A small spur gear drives the worm that swings a robot finger, and the gear's hub needs a bearing close to its teeth. The hub is ground steel, 3.67 mm in diameter. Around it is a housing bore of 6.3 mm with a step at its bottom, where the bore narrows to 6.0 mm. From that step to the underside of the gear there are 2.3 mm. Gear and worm together push the hub sideways with up to 125 N for a third of a second at a time, and the shaft idles at about 1,500 rpm. There is grease, and no upkeep for the life of the hand. The bush goes in with the shaft, from the gear's side. Please plan for 1,200 a year.

Between a 3.67 mm hub and a 6.3 mm bore there is 1.3 mm of radius, so a plain bush suits better than balls. Phosphor bronze runs well on ground steel in grease, and the part is turned complete from bar.

The bush is 2.1 mm long, which keeps it 0.2 mm clear of the gear. Its bore is 3.7 mm, for 0.03 mm of running play. Less the lead-in, 1.8 mm of length bears: 125 N / (3.7 x 1.8) = 19 MPa for a third of a second, and the hub slides at 0.29 m/s when idling. Greased bronze bears both.

The outside is 6.27 mm, which leaves a film for adhesive. A press fit would strain a thin housing and close the bore. The lower end stands on the step, so its depth needs no gauge. The 0.3 mm lead-in faces the gear, where the hub enters.

The part in CadQuery (millimetres):

```python
"""Swing bush."""

import cadquery as cq

GLUE_GAP = 0.03
LEAD_IN = 0.3  # on seats and shaft ends


class Drive:
    """The sizes of one worm stage."""

    def __init__(self, module, worm_d):
        self.chamber_d = worm_d + 2 * module + 0.7
        self.hub_d = worm_d - 2.5 * module - 0.1


SMALL = Drive(module=0.4, worm_d=4.8)
SWING_BUSH_T = 2.1


result = (
    cq.Workplane("XY")
    .circle((SMALL.chamber_d - GLUE_GAP) / 2)
    .circle(SMALL.hub_d / 2)
    .extrude(SWING_BUSH_T)
    .faces(">Z")
    .edges(cq.selectors.RadiusNthSelector(0))
    .chamfer(LEAD_IN)
)
```
